If an electric cylinder overruns its upper limit, something soft must stop it before metal meets metal. Design that stop. Its datum is the flat end of the barrel's cap, facing down into the barrel.

- Barrel bore 50 mm; a 32 mm rod runs through the middle.
- A metal collar on the rod strikes the stop with a flat face from 33 to 42 mm in diameter. At the end of normal travel this face is 20 mm from the cap, and it must have 10 mm of free overrun.
- A guide key lies along the bore, 8 mm wide. It begins 4.2 mm from the cap, and its inner face is 22 mm from the axis.
- The stop must stay at the cap when the rod draws back, without glue.
- Load: the drive's peak of 11.5 kN, for up to 3 s until it trips.
- Grease is present. 180 a year.

Of the 20 mm before the cap, 10 mm must stay free, so the stop is 10 mm thick. It is a ring turned from TPU of 95 Shore A, which stands grease. Turning needs no mould at 180 a year.

The ring has two diameters. Against the cap a collar, 49.7 mm across and 4 mm thick, nearly fills the bore. The guide key's end stands 0.2 mm beyond it and holds it in, so no glue is needed.

The remaining 6 mm is a nose 43.5 mm across, which passes inside the key. Elsewhere it has 3.25 mm all round to bulge into when squeezed. Rubber-like material hardly changes volume, so without that room it would act almost as a solid.

The bore is 34 mm, 1 mm clear of the rod on each side. The striking face meets the ring between 34 and 42 mm: 11.5 kN / 477 mm² = 24 MPa. TPU of this hardness then gives by roughly 40%, which leaves the nose about 3.6 mm tall. It would fill the space between rod and bore only at about 3 mm (578 mm² x 6 mm / 1159 mm²), so it still has room to bulge, and metal stays off metal. So hard a squeeze can leave a lasting set: after such an overrun, look at the ring and change it if it is torn or has become thinner.

CAD program (build123d, mm):

```python
"""Buffer ring. z = 0 lies against the cap, and z runs down into the barrel: the ring is drawn upside down."""

from build123d import *

BUFFER_D, BUFFER_COLLAR, BUFFER_NOSE, BUFFER_T = 49.7, 4, 43.5, 10  # polyurethane, 95 Shore A; the guide key keeps the collar in, the nose has room to bulge
BUFFER_BORE = 34


def half_section(points):
    """The sketch of a turned shape, from (diameter, z)."""
    with BuildSketch(Plane.XZ) as section:
        Polygon(*[(d / 2, z) for d, z in points], align=None)
    return section.sketch


bore = BUFFER_BORE

with BuildPart() as ring:
    revolve(half_section([(bore, 0), (BUFFER_D, 0), (BUFFER_D, BUFFER_COLLAR), (BUFFER_NOSE, BUFFER_COLLAR), (BUFFER_NOSE, BUFFER_T), (bore, BUFFER_T)]), Axis.Z)

result = ring.part
```
